A radar of 0.3 kg and a flow meter of 0.19 kg ride on the leg braces of a farm drone. Each needs a clamp to hold it to its brace.

- The brace is a round tube, 15.875 mm outside.
- The unit has a half-round groove for the tube, so its flat face lies level with the tube's centre line.
- Four M4 threads, 9 mm deep, stand in that face at ±14 mm along the tube and ±15 mm across it.
- The unit must neither slide nor turn under vibration and 2 g landings.
- It must come off with one hex key.
- Fertiliser dust and washing.
- 600 a year, one form for both units.

The clamp has the same section along its whole length, so it is sawn from an extruded 6063-T6 profile. Only four holes are left to drill before anodising.

A half ring with a 2.5 mm wall fits over the tube, and a 4 mm flange runs along each side. The flanges stay 0.5 mm short of the unit's face, so tightening the screws squeezes the tube and does not just close metal on metal.

The flanges reach 21 mm from the centre. An M4 button head, 7.6 mm wide at 15 mm, then clears both the ring and the edge. At 44 mm long there is 8 mm beyond each hole's centre. M4 × 12 screws reach 7.5 mm into the unit's threads.

The part in build123d (millimetres):

```python
"""Brace saddle. Clamps the radar or the flow meter to a brace."""

from build123d import *

CLEAR = {3: 3.4, 4: 4.5, 5: 5.5, 6: 6.6, 8: 9.0}  # ISO 273 medium
CLAMP_GAP = 0.5
BRACE_D = 15.875
SADDLE_L = 44
SADDLE_SCREW = (14, 15)
SADDLE_T = 4
BASE = (Align.CENTER, Align.CENTER, Align.MIN)
Z = Vector(0, 0, 1)


def grid(a, b):
    return [(i * a, j * b) for i in (-1, 1) for j in (-1, 1)]


def at(point, way):
    """A place whose z points along way."""
    return Plane(Vector(point), z_dir=Vector(way)).location


def rod(points, way, d, length, mode=Mode.ADD):
    """A cylinder from a point, or from each of a list, along way."""
    with Locations(*[at(p, way) for p in (points if isinstance(points, list) else [points])]):
        Cylinder(d / 2, length, align=BASE, mode=mode)


def bore(points, way, d, depth):
    rod(points, way, d, depth, Mode.SUBTRACT)


def saddle_section():
    half = SADDLE_SCREW[1] + 6
    with BuildSketch() as section:
        Circle(BRACE_D / 2 + 2.5)
        with Locations((0, CLAMP_GAP - half)):
            Rectangle(2 * half, 2 * half, mode=Mode.SUBTRACT)
        with Locations((0, CLAMP_GAP + SADDLE_T / 2)):
            RectangleRounded(2 * half, SADDLE_T, 1)
        Circle(BRACE_D / 2, mode=Mode.SUBTRACT)
    return section.sketch


with BuildPart() as saddle:
    extrude(Plane.YZ.offset(-SADDLE_L / 2) * saddle_section(), amount=SADDLE_L)
    bore([(x, y, 0) for x, y in grid(*SADDLE_SCREW)], Z, CLEAR[4], 12)

result = saddle.part
```
